A robot's wheel hub runs on two 6005 ball bearings, and their inner rings must be held apart on a 25 mm shaft. A locknut clamps rings and spacer together with up to 5 kN. The rings' shoulders are 32 mm across, and their bores have 0.4 mm chamfers. Between the outer rings sits another spacer, 8 mm long with a 41 mm bore, which doesn't turn with the shaft. The hub is sealed and greased, and 2,000 of these are needed a year.

The part passes the nut's clamp from ring to ring and must touch nothing else. A plain sleeve turned from S235 tube does it, oiled against rust until the hub closes over it.

Its length is 8 mm, the same as the outer spacer's. If it were shorter, the nut would pull the inner rings together and load the balls sideways.

The outside is 31 mm, just under the rings' 32 mm shoulders, so it bears on the ring and stays clear of the seals. To the outer spacer's bore there are 5 mm all round. The bore is 25.1 mm and slides over the shaft's seat.

Both faces are cut, with 0.3 mm chamfers. Between 25.8 and 30.4 mm about 200 mm² touch the ring, so 5 kN makes some 25 MPa.

The part in build123d (millimetres):

```python
"""Inner spacer."""

from build123d import *

HUB_BEARING = (25, 47, 12, 32)  # 6005: bore, outside, width, shoulder of the inner ring
SPACER_L = 8


def half_section(outside, inside=None):
    """Half section of a turned piece from its outside and its bore, each a list of (diameter, z) with z rising."""
    points = outside + (inside or [(0, outside[0][1]), (0, outside[-1][1])])[::-1]
    with BuildSketch(Plane.XZ) as section:
        with BuildLine():
            Polyline(*[(d / 2, z) for d, z in points], close=True)
        make_face()
    return section.sketch


def land(d, z0, z1, first=0.0, last=0.0):
    """A length of one diameter for such a list; first and last chamfer its ends (negative in a bore)."""
    return ([(d - 2 * first, z0)] if first else []) + [(d, z0 + abs(first)), (d, z1 - abs(last))] + ([(d - 2 * last, z1)] if last else [])


INNER_SPACER = land(31, 0, SPACER_L, 0.3, 0.3), land(HUB_BEARING[0] + 0.1, 0, SPACER_L, -0.3, -0.3)

with BuildPart() as spacer:
    revolve(half_section(*INNER_SPACER), Axis.Z)

result = spacer.part
```
